- Carries one end section of a 3.4 m profile rail on the front of a welded gantry beam; another seat carries on where it stops.
- Rail: foot 34 mm wide, M8 screws every 80 mm on its centre line. This section takes 14 of them.
- The guide block's underside runs 7 mm above the rail's foot.
- Beam: upright flat face of mild steel, which may be bowed by up to 1 mm after welding.
- The rail must lie straight, at a repeatable height, without measuring during assembly.
- Load: 8 kN down from one block, 112 mm long, in a hard stop.
- Our mill cannot machine the full rail length in one piece.
- 80 a year.

The beam's bow decides the method: the seat must be machined after it is welded on. I start from a 25 mm bright flat, 50 mm wide, and mill the rail's bed down to 20 mm. Of the 5 mm removed, 4 mm make a shoulder and 1 mm covers the bow. The bed is then tapped.

The shoulder runs along the lower edge, 8 mm wide and 4 mm high, and gives the fitter something to lay the rail against. It also takes the downward load: 8 kN over 112 x 4 mm is 18 MPa. At 4 mm it stays 3 mm below the passing block.

Fourteen screws at 80 mm need 1,120 mm. I make the seat 1,118 mm long, so a 2 mm gap remains to the next one and neither pushes the other out of place. The M8 threads are 12 mm deep and blind; their drill stops about 4 mm above the beam, so no hole opens into the weld gap.

The part in build123d (millimetres):

```python
"""Rail seat, drawn lying on its back: z = 0 is the beam's face, z points forward from it, and the lower edge is at -y."""

from build123d import *

UP = (0, 0, 1)
FRONT = (0, -1, 0)
BACK = (0, 1, 0)
RIGHT = (1, 0, 0)
LEFT = (-1, 0, 0)
HANGING = (Align.CENTER, Align.CENTER, Align.MAX)


def both(size, middle=0):
    return middle - size, middle + size


def grid(xs, ys, z):
    return [(x, y, z) for x in xs for y in ys]


def row(count, pitch):
    return [(k - (count - 1) / 2) * pitch for k in range(count)]


PITCH = {4: 0.7, 5: 0.8, 6: 1, 8: 1.25, 10: 1.5, 12: 1.75, 16: 2}
TAP_DRILL = {4: 3.3, 5: 4.2, 6: 5, 8: 6.8, 10: 8.5, 12: 10.2, 16: 14}
RUN_OUT = 3  # pitches drilled past a blind thread
SEAT_T = 20
SHOULDER_H = 4
RAIL_SEAT_EDGES = both(25)
SEAT_THREAD = 12
RAIL_PITCH = 80
GUIDE_35 = (34, 29, 70, 112, 55, 50, 12)
RACK_PITCH = 100
SEAT_GAP = 2  # each seat is welded on in three lengths, which the mill can travel
RAIL_SEAT_HOLES, MIDDLE_SEAT_HOLES, RACK_SEAT_HOLES = (grid(row(count, pitch), [0], SEAT_T) for count, pitch in ((14, RAIL_PITCH), (15, RAIL_PITCH), (10, RACK_PITCH)))
RAIL_SHOULDER = -GUIDE_35[0] / 2


def at(x, y, z, facing=UP, turn=0):
    """A place whose z points along facing."""
    across = {BACK: LEFT, RIGHT: BACK, LEFT: FRONT}.get(facing, RIGHT)
    return Location(Plane((x, y, z), across, facing)) * Rot(0, 0, turn)


def on(places, points, facing=UP):
    """The points of a piece, on each of its copies."""
    return [place * at(*point, facing) for place in places for point in points]


def drilled(points, d, depth, facing=UP):
    with Locations(*on([Location()], points, facing)):
        Cylinder(d / 2, depth, align=HANGING, mode=Mode.SUBTRACT)


def tapped(points, d, depth, facing=UP):
    """Blind threads, with the tap drill's run-out."""
    drilled(points, d, depth, facing)
    drilled(points, TAP_DRILL[d], depth + RUN_OUT * PITCH[d], facing)


edges = RAIL_SEAT_EDGES
shoulder = RAIL_SHOULDER
holes = RAIL_SEAT_HOLES
pitch = RAIL_PITCH

far, near = edges if shoulder > 0 else edges[::-1]
with BuildPart() as part:
    with BuildSketch(Plane.YZ):
        Polygon((far, 0), (near, 0), (near, SEAT_T + SHOULDER_H), (shoulder, SEAT_T + SHOULDER_H), (shoulder, SEAT_T), (far, SEAT_T), align=None)
    extrude(amount=(len(holes) * pitch - SEAT_GAP) / 2, both=True)
    tapped(holes, 8, SEAT_THREAD)

result = part.part
```
